A servo motor's stator housing needs a front closing ring that also carries the brake's socket. From its front joint face (z = 0) it meets a shield with a 76 mm bore and a 4 mm dowel standing 7 mm proud at (0, -41.2); at z = 20 it meets a shell with an 83 mm bore and a 6 mm pin at (41, -23); the stator's laminations start inside it at z = 22.2. The shell's outline is a cross, 96 mm over arms 60 mm wide. Four M5 screws at (41, -23) and its quarter turns hold the shield to the ring; four more at (41, 23) and its quarter turns start in the ring, heads 8.5 mm wide on copper sealing rings 8.9 mm wide, and run rearward. A 79.4 mm winding head reaches forward to z = 12.7, and a 61 mm armature turns in the front end, behind a 65 mm brake body that reaches in from the front to z = 0.5. The socket, 11.8 x 3.8 mm, sits at (0, 40.6) with M2.5 screws at (±9.5, 40). Peak torque is 10.5 Nm, sealing IP64, and 20,000 are needed a year.

The ring has fits on both faces, pockets, and a wide hollow between thin walls, so I die cast it in A380 and machine the joints, seats, holes, threads and the socket's window.

A 75.96 mm spigot, 5 mm long, centres the front shield, and an 82.96 mm collar enters the shell. From the rear, an 80.5 mm room with bays in the arms takes the winding head. It stops at a 4 mm web, which carries the socket's window and its two threads. The web's bore is about 70 mm, so the armature turns free. It narrows to 69 mm at the spigot's tip, which still clears the brake body by 2 mm all round.

The rearward screws have their heads in pockets open to the front and the outside, so the die forms them without slides. Their seats are spot-faced at z = 9.5. The shield's screws get 12 mm of M5 thread, deep enough for 9 mm of engagement, because aluminium threads are weak. Peak torque puts only 10.5 / 0.047 / 4 = 56 N across each screw. The top bay leaves a 3 mm land for sealant.

CAD program (build123d, mm):

```python
"""Stator ring."""

import math
from functools import cache
from build123d import *

RING_Z = 52
SHELL_Z = 72
RING_L = SHELL_Z - RING_Z
HALF = 48
ARM = 30
NOTCH_R = 6
EDGE_R = 2
PANEL_W, PANEL_DEPTH, PANEL_END = 36, 0.8, 62
STOCK = 0.5  # on machined faces
LEAD_IN = 0.5
CORED_LEAD_D = 3.9  # under an M5 core hole
PITCH = {2.5: 0.45, 3: 0.5, 4: 0.7, 5: 0.8, 6: 1, 8: 1.25}
CLEAR = {2.5: 2.7, 3: 3.4, 4: 4.5, 5: 5.5, 6: 6.6}
FLANGE_DRAFT = 2
RECESS_DRAFT = 3
LONG_SCREW_X, LONG_SCREW_Y = 41, 23
WEB_T = 4
DOWEL_D = 4
DOWEL_PLAY = 0.1
RING_DOWEL = (0, -41.2)
RING_DOWEL_DEPTH = 7.5
RING_DRAFT = 1.2
RING_BAND_D, RING_BAND_L = 92, 3  # stands out in the notches
TIE_POCKET_L, TIE_POCKET_R, TIE_SPOT_D = 9, 4.8, 9.3
TIE_SEAT = TIE_POCKET_L + STOCK
SPIGOT_D, SPIGOT_L, SPIGOT_BORE, SPIGOT_PLAY = 76, 5, 70, 0.04
ROOM_D, ARM_ROOM, ARM_ROOM_W, ARM_ROOM_R = 80.5, 45, 32, 4  # room round the winding heads
PIN_D = 6
PIN_DEPTH = 5
FLANGE_THREAD = 12
SHOULDER_BORE = 83
COLLAR_L, COLLAR_LEAD_IN = 1.9, 0.3  # ends 0.3 short of the stator's laminations
BRAKE_PLUG_Y = 40.6
BRAKE_SOCKET_W = 12
BRAKE_SOCKET_T = 4
EAR_X = 9.5
EAR_Y = 40


def lean(depth, angle):
    return depth * math.tan(math.radians(angle))


def polar(r, angle):
    return r * math.cos(math.radians(angle)), r * math.sin(math.radians(angle))


def four(x, y):
    return [(x, y), (-y, x), (-x, -y), (y, -x)]


FLANGE_SCREWS = four(LONG_SCREW_X, -LONG_SCREW_Y)
TIE_SCREWS = four(LONG_SCREW_X, LONG_SCREW_Y)
PINS = FLANGE_SCREWS[:1]
EAR_SCREWS = [(-EAR_X, EAR_Y), (EAR_X, EAR_Y)]
FORWARD = Rot(0, 180, 0)


def turned_by(corners, angle):
    c, s = polar(1, angle)
    return [(x * c - y * s, x * s + y * c, *rest) for x, y, *rest in corners]


def outline(corners, plane=Plane.XY):
    """A closed outline through corners (x, y), or (x, y, radius) where they are rounded."""
    backward = sum(a[0] * b[1] - a[1] * b[0] for a, b in zip(corners, corners[1:] + corners[:1])) < 0
    with BuildSketch(plane) as sketch:
        Polygon(*[c[:2] for c in (corners[::-1] if backward else corners)], align=None)
        for radius in sorted({c[2] for c in corners if len(c) == 3}):
            fillet([v for v in sketch.vertices() if any(c[2:] == (radius,) and math.dist((v.X, v.Y), c[:2]) < 1e-4 for c in corners)], radius)
    return sketch.sketch


def half_section(*corners):
    """An outline of corners (r, z), to be revolved about the axis."""
    return outline(list(corners), Plane.XZ)


def disc(d):
    with BuildSketch() as sketch:
        Circle(d / 2)
    return sketch.sketch


def patch(x0, x1, y0, y1, radius):
    with BuildSketch() as sketch:
        with Locations(((x0 + x1) / 2, (y0 + y1) / 2)):
            RectangleRounded(x1 - x0, y1 - y0, radius)
    return sketch.sketch


def cross(half=HALF, arm=ARM, notch=NOTCH_R, edge=EDGE_R):
    return [c for k in range(4) for c in turned_by([(half, arm, edge), (arm, arm, notch), (arm, half, edge)], 90 * k)]


def drafted(sketch, start, end, angle, tip=0):
    """The sketch drawn out from z = start to z = end, narrowing by the draft angle, with an edge radius at its tip."""
    way = math.copysign(1, end - start)
    with BuildPart() as prism:
        extrude(Pos(0, 0, start) * sketch, end - start)
        draft([f for f in prism.faces() if abs(f.normal_at().Z) < 0.5], Plane((0, 0, start), z_dir=(0, 0, way)), angle)
        if tip:
            fillet(prism.edges().filter_by_position(Axis.Z, end - 0.01, end + 0.01), tip)
    return prism.part


def drilled(d, depth):
    """A blind hole down from z = 0 with the drill's point."""
    with BuildPart() as hole:
        revolve(half_section((0, 0), (d / 2, 0), (d / 2, -depth), (0, -depth - lean(d / 2, 20))), Axis.Z)
    return hole.part


def winding_room(mouth, floor, angle, top=((ARM_ROOM, ARM_ROOM_W),)):
    """The room round a winding head: a bore with a bay in each arm."""
    with BuildPart() as room:
        add(drafted(disc(ROOM_D), mouth, floor, angle, 1))
        for turn, reach, width in [(90, *bay) for bay in top] + [(turn, ARM_ROOM - 1, ARM_ROOM_W) for turn in (0, 180, 270)]:
            add(drafted(patch(ROOM_D / 4, reach, -width / 2, width / 2, ARM_ROOM_R), mouth, floor, angle, 1), rotation=(0, 0, turn))
    return room.part


def side_panel(floor, start, end, angle):
    return drafted(patch(floor, HALF + 10, -PANEL_W / 2 - 0.5, PANEL_W / 2 + 0.5, 1.5), start, end, angle)


SPIGOT_R = (SPIGOT_D - SPIGOT_PLAY) / 2
SPIGOT_CUT = [(SPIGOT_R - LEAD_IN, -SPIGOT_L), (SPIGOT_R, LEAD_IN - SPIGOT_L), (SPIGOT_R, 0), (58, 0)]


def collar_cut(bore):
    r = (bore - SPIGOT_PLAY) / 2
    return [(r - COLLAR_LEAD_IN, -COLLAR_L), (r, COLLAR_LEAD_IN - COLLAR_L), (r, 0), (58, 0)]


RING_COLLAR_CUT = [(r, RING_L - z) for r, z in collar_cut(SHOULDER_BORE)]


@cache
def stator_ring_casting():
    back, front = RING_L + STOCK, -SPIGOT_L - STOCK
    pocket_r = TIE_POCKET_R + lean(TIE_POCKET_L - front, RECESS_DRAFT)
    with BuildPart() as casting:
        add(drafted(outline(cross()), back, -STOCK, RING_DRAFT))
        add(drafted(disc(SPIGOT_D + 2 * STOCK), -STOCK, front, 2.2))
        add(drafted(disc(RING_BAND_D), back, RING_L - RING_BAND_L, RECESS_DRAFT, 0.5))
        add(drafted(disc(SHOULDER_BORE + 2 * STOCK), back, back + COLLAR_L, RECESS_DRAFT))
        with PolarLocations(0, 2):
            add(side_panel(HALF - lean(back + STOCK, RING_DRAFT) - PANEL_DEPTH, -STOCK, PANEL_END - RING_Z, FLANGE_DRAFT), mode=Mode.SUBTRACT)
        # Open pockets for the heads of the tie screws
        with PolarLocations(0, 4):
            add(drafted(patch(LONG_SCREW_X - pocket_r, 60, LONG_SCREW_Y - pocket_r, 40, pocket_r), front, TIE_POCKET_L, RECESS_DRAFT), mode=Mode.SUBTRACT)
        add(winding_room(back + COLLAR_L, WEB_T, 2.3), mode=Mode.SUBTRACT)
        add(drafted(disc(SPIGOT_BORE), WEB_T, front, 3.2), mode=Mode.SUBTRACT)
        # Cored leads for the drills
        with Locations(*FLANGE_SCREWS):
            for mouth in (-STOCK, back):
                add(drafted(disc(CORED_LEAD_D), mouth, RING_L / 2, 3.1), mode=Mode.SUBTRACT)
        with Locations(*TIE_SCREWS):
            add(drafted(disc(CLEAR[5] - 0.4), back, TIE_POCKET_L, 3.1), mode=Mode.SUBTRACT)
    return casting.part


with BuildPart() as ring:
    add(stator_ring_casting())
    revolve(half_section((0, RING_L + 5), (0, RING_L + COLLAR_L), *RING_COLLAR_CUT, (58, RING_L + 5)), Axis.Z, mode=Mode.SUBTRACT)
    revolve(half_section((0, -7), (0, -SPIGOT_L), *SPIGOT_CUT, (58, -7)), Axis.Z, mode=Mode.SUBTRACT)
    with Locations(*[Pos(x, y) * FORWARD for x, y in TIE_SCREWS]):
        CounterBoreHole(CLEAR[5] / 2, TIE_SPOT_D / 2, TIE_SEAT)
    with Locations(*[Pos(x, y) * FORWARD for x, y in FLANGE_SCREWS]):
        CounterBoreHole((5 - PITCH[5]) / 2, 5 / 2, FLANGE_THREAD)  # M5
    with Locations(*[(x, y, RING_L) for x, y in PINS]):
        add(drilled(PIN_D, PIN_DEPTH), mode=Mode.SUBTRACT)
    with Locations(Pos(*RING_DOWEL) * FORWARD):
        add(drilled(DOWEL_D + DOWEL_PLAY, RING_DOWEL_DEPTH), mode=Mode.SUBTRACT)
    # Window and two M2.5 for the brake's socket
    with BuildSketch():
        with Locations((0, BRAKE_PLUG_Y)):
            SlotOverall(BRAKE_SOCKET_W, BRAKE_SOCKET_T)
        with Locations(*EAR_SCREWS):
            Circle(2.5 / 2)
    extrude(amount=WEB_T + 1, mode=Mode.SUBTRACT)

result = ring.part
```
